- Lies between a battery pack and an aluminium floor plate in an outdoor radio-controlled carrier. It keeps the pack from sliding and chafing.
- Pack: 1.5 kg, 140 mm long and 70 mm wide. Its two long lower edges are rounded at 5 mm.
- Datum: the pack's middle. The strap slots in the plate begin 34.5 mm to each side of it, at 40 mm fore and aft.
- Posts of 14 mm diameter stand 84 mm fore and aft of the middle.
- The pack's underside is to sit 2 mm above the plate.
- Bumps reach 3 g. Water and grass get in.
- The pack is lifted out sideways at the trackside, so the pad must stay behind.
- Two needed a year.

Grip and a little give are all that's wanted, so this is a flat piece of 2 mm EPDM, which stands water and weather. It is cut straight from sheet.

The pack's rounded edges leave a flat underside 60 mm wide, and the pad matches that. Any wider and the rubber would carry nothing. It also stays 4.5 mm clear of the strap slots. At 130 mm long it ends 5 mm inside the pack at each end, so no edge sticks out to catch and peel.

The corners are rounded at 4 mm. The pad has no holes, since it is glued to the plate. At 3 g the pack presses with 44 N on about 7,800 mm², under 0.01 MPa, so the rubber hardly settles.

The part in build123d (millimetres):

```python
"""Battery pad."""

from math import acos, sin, tan
from build123d import *

SHEET_T = 2
PAD = (130, 60)


def mirrored(half):
    """An outline from its half on the +y side."""
    return [*half, *[(p[0], -p[1], *p[2:]) for p in reversed(half)]]


def outline(*corners):
    """A polygon; a corner's third number is its radius."""
    points, rounded = [Vector(*c[:2]) for c in corners], []
    for k, corner in enumerate(corners):
        here, r = points[k], corner[2] if len(corner) > 2 else 0
        back, on = (points[k - 1] - here).normalized(), (points[(k + 1) % len(points)] - here).normalized()
        half = acos(max(-1, back.dot(on))) / 2
        rounded.append([here + back * (r / tan(half)), here + (back + on).normalized() * (r / sin(half) - r), here + on * (r / tan(half))] if r else [here])
    arcs = [Edge.make_three_point_arc(*c) for c in rounded if len(c) == 3]
    lines = [Edge.make_line(a[-1], b[0]) for a, b in zip(rounded, [*rounded[1:], rounded[0]]) if (a[-1] - b[0]).length > 1e-6]
    return Face(Wire(arcs + lines))


def prism(sketch, plane, start, end, mode=Mode.ADD):
    extrude(plane.offset(start) * sketch, amount=end - start, dir=plane.z_dir, mode=mode)


def flat(corners, t):
    prism(outline(*corners), Plane.XY, 0, t)


def panel(x0, x1, half, t, r):
    flat(mirrored([(x0, half, r), (x1, half, r)]), t)


length, width = PAD
with BuildPart() as pad:
    panel(-length / 2, length / 2, width / 2, SHEET_T, 4)

result = pad.part
```
